- Closes the rear of a small servo motor and carries the rear bearing and the encoder.
- Datum: the frame's rear face, z rearward, y up from the shaft axis.
- Frame: 42 mm square, corners cut back 7 mm, bore 38. A 1.5 mm earthing pin stands 1.7 out of it at (−7.8, −19.2).
- Four M3 tie screws, about 1 kN each, heads at the rear: (−11.3, 18.2) and its quarter turns.
- Four M2 cover screws from behind: (11.3, 18.2) and its quarter turns.
- Bearing 15 × 5, free to slide, rear face at z = −2.3, with a 25 N spring 2.6 long behind it. Radial load 23 N.
- The 6 mm shaft passes through.
- Encoder base: bore 10, must shift 0.2 each way; M2 screws at (±12.8, 2).
- An earth terminal needs an M2.5 screw on the inner side.
- Free room inward to z = −9 within 11 mm of the axis. Further out the power leads lie from z = −2.5 on, where their window in the frame's top begins; the spigot must stay clear of it. 95 °C. 20,000 a year.

The bearing must run true to the frame's bore, so spigot and bearing seat belong in one piece and one chucking. I die-cast it in A380 and turn only the faces that locate something.

The plate is 3 mm thick, enough for M2 threads. A 37.98 mm spigot, 2 mm long, centres it in the frame. The bearing boss reaches 7.8 mm inward. Its 15 mm seat ends at z = 0.3, which leaves the spring its 2.6 mm, and the boss wall is still 2.1 mm near its drafted tip. A 7 mm hole clears the shaft.

At the rear a pilot of 9.6 mm gives the encoder's 10 mm bore its 0.2 mm of shift each way. The tie screws' heads sit in notches sunk 1 mm, open to the sides. The earth screw gets a 2 mm pad between boss and spigot, so that its thread is 5 mm deep. A blind hole 2 mm deep takes the earthing pin.

The part in CadQuery (millimetres):

```python
"""Rear bracket."""

import math
import cadquery as cq

SIDE = 42
RELIEF, RELIEF_R, EDGE_R = 7, 3, 0.5  # the corners make way for the mounting screws and their key
TIE_ACROSS, TIE_OUT = 11.3, 18.2  # tie screws stand like a windmill's sails; cover screws take the mirrored places
TIES = [(-TIE_ACROSS, TIE_OUT), (-TIE_OUT, -TIE_ACROSS), (TIE_ACROSS, -TIE_OUT), (TIE_OUT, TIE_ACROSS)]
COVER_SCREWS = [(-x, y) for x, y in TIES]
TIE_HOLE, TIE_NOTCH_R = 3.4, 3
BOND_PIN_AT = (-7.8, -19.2)
BOND_PIN_D = 1.5
BOND_PIN_OUT = 1.7
BOND_HOLE_BRACKET = BOND_PIN_OUT + 0.3
LEAD_IN = 0.3
SLIP = 0.02  # play of spigots and slip fits, off the shaft
CAST_DRAFT = 1.5
CORE_DRAFT = 3
FLANGE_T = 6.5
FLANGE_STEP = 1
SPIGOT_H = 2
REAR_OD = 15
REAR_W = 5
REAR_BEARING_Z = 74.2
WAVE_GAP = 2.6
FRAME_Z, FRAME_L = FLANGE_T + FLANGE_STEP, 74
STATOR_D = 38
BRACKET_Z, BRACKET_T, TIE_SEAT = FRAME_Z + FRAME_L, 3, 1
BOSS_D, BOSS_H, SPIGOT_ID, BRACKET_HOLE = 20, 7.8, 34.4, 7
ENCODER_PILOT_D, ENCODER_PILOT_H = 10, 1.5
HEAD_FLOAT = 0.4  # off the pilot: the encoder's head is set true to the disc within this, and its two screws lock it
EARTH_R, EARTH_ANGLE, EARTH_PAD_W = 13.7, -35, 7
ENCODER_SCREWS = [(-12.8, 2), (12.8, 2)]  # off the middle, so that base, holder and board fit one way round only


def polar(r, angle):
    return r * math.cos(math.radians(angle)), r * math.sin(math.radians(angle))


def tan(angle):
    return math.tan(math.radians(angle))


def turned(points):
    """What a lathe turns: (radius, z) corners, revolved about Z."""
    return cq.Workplane("XZ").polyline(points).close().revolve(360, (0, 0, 0), (0, 1, 0))


def body_outline():
    """The square with relieved corners that frame, bracket and cover share."""
    return (
        cq.Sketch()
        .rect(SIDE, SIDE)
        .rarray(SIDE, SIDE, 2, 2)
        .rect(2 * RELIEF, 2 * RELIEF, mode="s")
        .reset()
        .vertices("not(<X or >X or <Y or >Y)")
        .fillet(RELIEF_R)
        .reset()
        .vertices("<X or >X or <Y or >Y")
        .fillet(EDGE_R)
        .reset()
    )


def corner_notches(places, radius, z, depth, reach=5.5):
    """Round each screw, a notch that opens to both near faces."""
    return (
        cq.Workplane("XY", origin=(0, 0, z))
        .pushPoints([(x + math.copysign(reach - radius, x), y + math.copysign(reach - radius, y)) for x, y in places])
        .rect(2 * reach, 2 * reach)
        .extrude(-depth)
        .edges("|Z")
        .fillet(radius)
    )


def blind_hole(d, mouth, floor):
    """A drilled hole with its point, between two heights."""
    return turned([(0, mouth), (d / 2, mouth), (d / 2, floor), (0, floor + math.copysign(d / 2 * tan(20), floor - mouth))])


def bracket_plate():
    """The frame's outline; it is full size at the rear face, and has draft toward the front."""
    return (
        cq.Workplane("YX", origin=(0, 0, BRACKET_T))
        .placeSketch(body_outline())
        .extrude(BRACKET_T, taper=CAST_DRAFT)
    )


def bracket_front():
    """What is cast on the bracket's inner side: spigot, bearing boss and a pad for the earth screw."""
    rim, steep = (STATOR_D - SLIP) / 2, 2 * CORE_DRAFT
    spigot = turned([(SPIGOT_ID / 2, 0), (SPIGOT_ID / 2 + SPIGOT_H * tan(steep), -SPIGOT_H), (rim - LEAD_IN, -SPIGOT_H),
                     (rim, LEAD_IN - SPIGOT_H), (rim, 0)])
    boss = turned([(0, 0), (BOSS_D / 2, 0), (BOSS_D / 2 - BOSS_H * tan(CORE_DRAFT), -BOSS_H), (0, -BOSS_H)])
    pad = (
        cq.Workplane("XY")
        .moveTo(EARTH_R, 0)
        .rect(EARTH_R, EARTH_PAD_W)
        .extrude(-SPIGOT_H)
        .rotate((0, 0, 0), (0, 0, 1), EARTH_ANGLE)
        .intersect(cq.Workplane("XY").circle(STATOR_D / 2 - 2 * LEAD_IN).extrude(-SPIGOT_H))
    )
    return boss.union(pad).union(spigot)


seat, floor = REAR_OD / 2, REAR_BEARING_Z + REAR_W + WAVE_GAP - BRACKET_Z
pilot, top = (ENCODER_PILOT_D - HEAD_FLOAT) / 2, BRACKET_T + ENCODER_PILOT_H
bracket = (
    bracket_plate()
    .cut(corner_notches(TIES, TIE_NOTCH_R, BRACKET_T, TIE_SEAT))
    .union(bracket_front())
    .union(turned([(0, BRACKET_T), (pilot, BRACKET_T), (pilot, top - LEAD_IN), (pilot - LEAD_IN, top), (0, top)]))
    .cut(turned([(0, -BOSS_H), (seat + LEAD_IN, -BOSS_H), (seat, LEAD_IN - BOSS_H), (seat, floor), (BRACKET_HOLE / 2, floor),
                 (BRACKET_HOLE / 2, top), (0, top)]))
    .copyWorkplane(cq.Workplane("XY", origin=(0, 0, top)))
    .pushPoints(TIES)
    .hole(TIE_HOLE)
    .pushPoints(COVER_SCREWS + ENCODER_SCREWS)
    .hole(2)  # M2
    .pushPoints([polar(EARTH_R, EARTH_ANGLE)])
    .hole(2.5)  # M2.5
    .cut(blind_hole(BOND_PIN_D, 0, BOND_HOLE_BRACKET).translate((*BOND_PIN_AT, 0)))
)

result = bracket
```
